- **Function:** the foot by which a bridge girder stands on its truck.
- **Datum:** x from the girder's centreline, away from the other girder; y from the runway's middle, outward.
- **Girder:** flange 220 wide, on top. An end plate stands at y = 288 to 300, and 10 mm ribs at y = -264, 0 and 115 run out to x = 390. There a 15 mm bumper plate, which meets the runway's buffers, stands at x = 390 to 405, y = -276.5 to 127.5.
- **Truck plate, below:** ends at x = 405, y = 300. M16 threads at x = -140 and 150, y = -200 and 155. 12 mm dowels at (-140, -30) and (250, -120), on the front truck only.
- **Under the truck plate:** a roller block with M16 threads at x = 150, 245, 340, y = 223, and a keeper with M16 threads at x = 143 and 253, y = 69. Their eccentrics are set through 54 mm holes at x = 198, y = 69 and 221.
- **Load:** 14 kN down.
- **Quantity:** 80 a year, in both hands.

The girder's load should go straight to the roller block, whose screws lie up to 340 mm outside the girder's centreline. So the shoe is much wider than the flange: from x = -170 to the truck's end at 405, and from y = -280 to 300. It also carries the ribs, the bumper plate and the end plate.

The screws of block and keeper pass through shoe and truck plate together, in 17.5 mm holes, so the outer block is clamped to both. Four more such holes take the screws into the truck. Two 54 mm holes keep the eccentrics within reach.

It is 16 mm S235, laser-cut. The dowel holes are reamed to 12.03 mm only after welding, which would pull them out of place. The plate is flat and plain on both faces, so turning it over gives the other hand.

The part in build123d (millimetres):

```python
"""Girder shoe."""

from functools import cache
from build123d import *

CLEAR = {5: 5.5, 6: 6.6, 8: 9, 10: 11, 12: 13.5, 16: 17.5, 20: 22, 24: 26, 36: 39}  # clearance holes
DOWEL_SLIDE = 12.03
COLUMN_Y = 3400
RUNWAY_W = 300
GUIDE_W = 80
OVERHANG = 35
ROLLER_D = 72
ROLLER_PLAY = 0.02
ROLLER_OFF = ROLLER_D / 2 + ROLLER_PLAY
BLOCK_GAP = 3
BLOCK_T = 70
BLOCK_HEEL = 60
BLOCK_ARM = 170
SIDE_ROLLER = 102
NUT_BORE = 54
BLOCK_MID = (BLOCK_ARM - BLOCK_HEEL) / 2
BLOCK_SCREWS = [BLOCK_MID + k * 95 for k in (-1, 0, 1)]
BLOCK_SCREW_OUT = BLOCK_GAP + BLOCK_T / 2
KEEPER_SCREWS = 55
TRUCK_L = 1530
TRUCK_OUT = 3700
X_GUIDE_EDGE = COLUMN_Y + RUNWAY_W / 2 + OVERHANG
TRUCK_BLOCKS = [(-660, 1), (BLOCK_MID, -1), (660, -1)]  # load roller, and the way the block's arm points
KEEPER_X, KEEPER_Y = TRUCK_BLOCKS[-1][0] - SIDE_ROLLER, X_GUIDE_EDGE - GUIDE_W - ROLLER_OFF  # across the guideway from the outer side rollers
GIRDER_X = 360
SHOE_T, SHOE_IN, SHOE_START = 16, 170, 3120
SHOE_OUT = TRUCK_L / 2 - GIRDER_X
SHOE_BOLTS = [(x, y) for x in (-140, 150) for y in (3200, 3555)]
SHOE_DOWELS = [(-140, 3370), (250, 3280)]
SIDES = (-1, 1)


def drilled(d, at):
    """Holes through the whole piece, along z."""
    with Locations(*at):
        Hole(d / 2)


def span(x0, x1, y0, y1, radius=0):
    """A rectangular sketch between limits."""
    with BuildSketch() as sketch:
        with Locations(((x0 + x1) / 2, (y0 + y1) / 2)):
            Rectangle(x1 - x0, y1 - y0)
        if radius:
            fillet(sketch.vertices(), radius)
    return sketch.sketch


def block_screws(blocks):
    return [roller + way * x for roller, way in blocks for x in BLOCK_SCREWS]


KEEPER_HOLES = [(KEEPER_X + s * KEEPER_SCREWS, KEEPER_Y) for s in SIDES]


@cache
def make_girder_shoe():
    """x points away from the other girder; y counts from the runway's middle."""
    local = lambda points: [(x, y - COLUMN_Y) for x, y in points]
    with BuildPart() as piece:
        extrude(span(-SHOE_IN, SHOE_OUT, SHOE_START - COLUMN_Y, TRUCK_OUT - COLUMN_Y), SHOE_T / 2, both=True)
        drilled(CLEAR[16], local([*SHOE_BOLTS, *[(x - GIRDER_X, X_GUIDE_EDGE + BLOCK_SCREW_OUT) for x in block_screws(TRUCK_BLOCKS[2:])]]))
        drilled(CLEAR[16], local((x - GIRDER_X, y) for x, y in KEEPER_HOLES))
        drilled(NUT_BORE, local((KEEPER_X - GIRDER_X, y) for y in (KEEPER_Y, X_GUIDE_EDGE + ROLLER_OFF)))
        drilled(DOWEL_SLIDE, local(SHOE_DOWELS))
    return piece.part


result = make_girder_shoe()
```
